Two fingers pull rearward on this piece while the thumb pushes the plunger of a dental syringe. It also turns about the syringe's axis, so that the user can set the view of the cartridge.

Interfaces, from the syringe's axis and the face of the hub in front of the piece:

- Journal 11.8 mm across, on which it turns.
- Hub face 18 mm across, in front.
- A metal step, 11.8 to 15 mm across, lies 2.15 mm behind the hub face. Round the step an O-ring presses the piece forward; it needs about 0.15 mm of free movement before the step takes the load.

Requirements:

- 20 mm of support beside the hub for each gloved finger; overall width at most 72 mm.
- Fingers must not slide off the ends.
- 50 N shared by both fingers, no yield at 75 N.
- Steam at 136 °C, dry heat at 180 °C.
- 8,000 a year; one press tool can be afforded.

A flat piece with one hole, wanted in thousands, suits a progressive die. I use half-hard C260 brass strip, which bends without cracking, then tumble and chrome it.

The 2.15 mm gap less 0.15 mm of movement sets the thickness at 2 mm. A 12 mm hole gives 0.2 mm of play on the journal, and the 18 mm hub leaves 3 mm of web round it.

The span is 64 mm, which gives each finger 23 mm beside the hub. The ends are 11.5 mm round pads on necks 7.4 mm wide. They sweep 25° forward, so a rearward pull draws the fingers inward. The bend starts 15 mm from the axis, clear of the hole.

The section across the hole is the weakest. With 37.5 N on each pad, 26.25 mm out, and support at 7.5 mm, it sees 703 N mm / 4 mm³ = 176 MPa. The strip yields at roughly 300 MPa. The outer edges are rounded to 0.3 mm.

The part in CadQuery (millimetres):

```python
"""Finger bar. It turns about z, +z toward the needle; its back lies at z = 0, and the hub face in front of it at z = 2."""

from math import radians, sqrt, tan
import cadquery as cq

EDGE = 0.3  # break on edges
SPOOL_D = 18
BAR_T, BAR_SPAN, PAD_D, NECK_R = 2, 64, 11.5, 19
BAR_HOLE = 12
BEND_X, BEND_R, BEND_ANGLE = 15, 25, 25


def bar_plan():
    """The finger bar seen along the syringe: each neck is an arc that touches hub and pad."""
    hub_r, pad_r = SPOOL_D / 2, PAD_D / 2
    pad = cq.Vector(BAR_SPAN / 2 - pad_r, 0)
    x = (pad.x**2 + (NECK_R + hub_r) ** 2 - (NECK_R + pad_r) ** 2) / (2 * pad.x)
    neck = cq.Vector(x, sqrt((NECK_R + hub_r) ** 2 - x**2))
    hub = neck.normalized() * hub_r
    hollow = pad + (neck - pad).normalized() * pad_r
    waist = neck.y - NECK_R
    return (
        cq.Workplane("XY")
        .moveTo(-hub.x, hub.y)
        .threePointArc((0, hub_r), (hub.x, hub.y))
        .threePointArc((neck.x, waist), (hollow.x, hollow.y))
        .threePointArc((BAR_SPAN / 2, 0), (hollow.x, -hollow.y))
        .threePointArc((neck.x, -waist), (hub.x, -hub.y))
        .threePointArc((0, -hub_r), (-hub.x, -hub.y))
        .threePointArc((-neck.x, -waist), (-hollow.x, -hollow.y))
        .threePointArc((-BAR_SPAN / 2, 0), (-hollow.x, hollow.y))
        .threePointArc((-neck.x, waist), (-hub.x, hub.y))
        .close()
    )


corner = BEND_X + (BEND_R + BAR_T) * tan(radians(BEND_ANGLE / 2))
rise = (BAR_SPAN - corner) * tan(radians(BEND_ANGLE))

# The top of this block is the back of the bar
back = (
    cq.Workplane("XZ")
    .polyline(
        [
            (-BAR_SPAN, rise),
            (-corner, 0),
            (corner, 0),
            (BAR_SPAN, rise),
            (BAR_SPAN, -BAR_T),
            (-BAR_SPAN, -BAR_T),
        ]
    )
    .close()
    .extrude(SPOOL_D, both=True)
    .edges("|Y")
    .filter(lambda e: abs(e.Center().z) < 0.01)
    .fillet(BEND_R + BAR_T)
)
outline = bar_plan().extrude(BAR_SPAN, both=True)
faces = back.intersect(outline).faces().filter(lambda f: f.normalAt().z > 0.6).vals()

sheets = [face.thicken(BAR_T) for face in faces]
bar = cq.Workplane(obj=sheets[0].fuse(*sheets[1:]).clean())

# Both edges of the cut rim are rounded by tumbling and polishing
bar = (
    bar.faces()
    .filter(lambda f: abs(f.normalAt().z) > 0.6)
    .edges()
    .filter(lambda e: e.BoundingBox().xlen > 0.5)  # leaves out the bend lines
    .fillet(EDGE)
)

result = bar.cut(cq.Workplane("XY").circle(BAR_HOLE / 2).extrude(SPOOL_D, both=True))
```
